- The fixed seat of the pressure-reducing valve in an air filter regulator; the filter parts also hang from it.
- Datum: the flat roof of the bowl's chamber in the body. All sizes lie on one vertical axis.
- Body: thread M11 × 1 from 1.2 to 8 above the roof; round its mouth a recess 15 mm wide and 1.2 deep for an 11 × 1.5 O-ring.
- Poppet: rubber-faced head 10.5 mm, closing upward on an 8 mm opening 2 below the roof, and dropping 2 to open. Air must flow round it.
- Filter holder: male M14 × 1, 4.5 long, shoulder 13 below the roof.
- Swirl ring: slips over from below, 17.0 bore, between 13 and 5 below. Three keys above it, 8.6 from the axis and up to 3 below, must stop it turning.
- Supply up to 16 bar outside; damp, oily air; 50,000 a year.

Hexagonal brass bar, 17 mm across flats, answers two needs at once. The top 5 mm keep their flats for a spanner, and the swirl ring's three keys bear on them. Below that the bar is turned to a 16.8 mm barrel, over which the ring slides.

The upper face closes the O-ring's recess: 1.2 mm of room for a 1.5 mm cord is 20% squeeze. Supply pressure pushes the seat up against the roof, so the thread does not carry it. The M11 nipple is 7 mm long. A plain land at its foot centres the ring, and a relief follows for the threading tool. The wall there is only 0.85 mm.

Inside, a 13 mm bore leaves 1.25 mm all round the poppet's head. It ends at the 8 mm opening, whose rim has a 0.2 mm chamfer so that it does not cut the rubber. The M14 thread is 5 mm deep, half a millimetre more than the holder needs.

CAD program (FreeCAD, mm):

```python
"""Valve seat."""

import math

import FreeCAD as App
import Part
from FreeCAD import Vector

SEAT_THREAD = (11, 1)
HOLDER_THREAD = (14, 1)
ROOF = -11
SEAT_END = -3
SEAT_D = 8
SEAT_AF = 17
SEAT_LIP = 2
SEAT_L = 13
HOLDER_GRIP = 4.5
SWIRL_H = 8


def profile(points):
    """A closed outline."""
    corners = [Vector(x, 0, z) for x, z in points]
    return Part.Face(Part.makePolygon(corners + corners[:1]))


def band(r0, r1, z0, z1):
    return profile([(r0, z0), (r1, z0), (r1, z1), (r0, z1)])


def minor(thread):
    return thread[0] - thread[1]


def revolve(face):
    return face.revolve(Vector(0, 0, 0), Vector(0, 0, 1), 360)


def turn_down(shape, grooves):
    for r, z0, z1 in grooves:
        shape = shape.cut(revolve(band(r, 20, z0, z1)))
    return shape


NIPPLE, SEAT_RELIEF = SEAT_END - ROOF - 1, (SEAT_THREAD[0] / 2 - 0.65, 1, 2.5)
SEAT_NIPPLE = [(SEAT_THREAD[0] / 2 - 0.7, NIPPLE), (SEAT_THREAD[0] / 2, NIPPLE - 0.7), (SEAT_THREAD[0] / 2, 0)]
SEAT_BARREL = [(SEAT_AF / 2 - 0.5, -SEAT_L), (SEAT_AF / 2 - 0.1, -SEAT_L + 0.4), (SEAT_AF / 2 - 0.1, SWIRL_H - SEAT_L)]
SEAT_BORE = [(minor(HOLDER_THREAD) / 2, -SEAT_L), (minor(HOLDER_THREAD) / 2, -SEAT_LIP), (SEAT_D / 2 + 0.2, -SEAT_LIP), (SEAT_D / 2, -SEAT_LIP + 0.2), (SEAT_D / 2, NIPPLE)]

# Screws into the body and takes the filter holder
corner_r = SEAT_AF / 2 / math.cos(math.radians(30))
corners = [
    Vector(corner_r * math.cos(math.radians(a)), corner_r * math.sin(math.radians(a)), 0)
    for a in range(0, 360, 60)
]
hexagon = Part.Face(Part.makePolygon(corners + corners[:1]))
seat = hexagon.extrude(Vector(0, 0, SWIRL_H - SEAT_L))
seat = seat.fuse(revolve(profile([(0, NIPPLE), *SEAT_NIPPLE, *SEAT_BARREL[::-1], (0, -SEAT_L)])))
seat = turn_down(seat, [SEAT_RELIEF])
seat = seat.cut(revolve(profile([(0, -SEAT_L), *SEAT_BORE, (0, NIPPLE)])))
seat = seat.cut(revolve(band(0, HOLDER_THREAD[0] / 2, -SEAT_L, HOLDER_GRIP + 0.5 - SEAT_L)))

result = seat.removeSplitter()
Part.show(result)
```
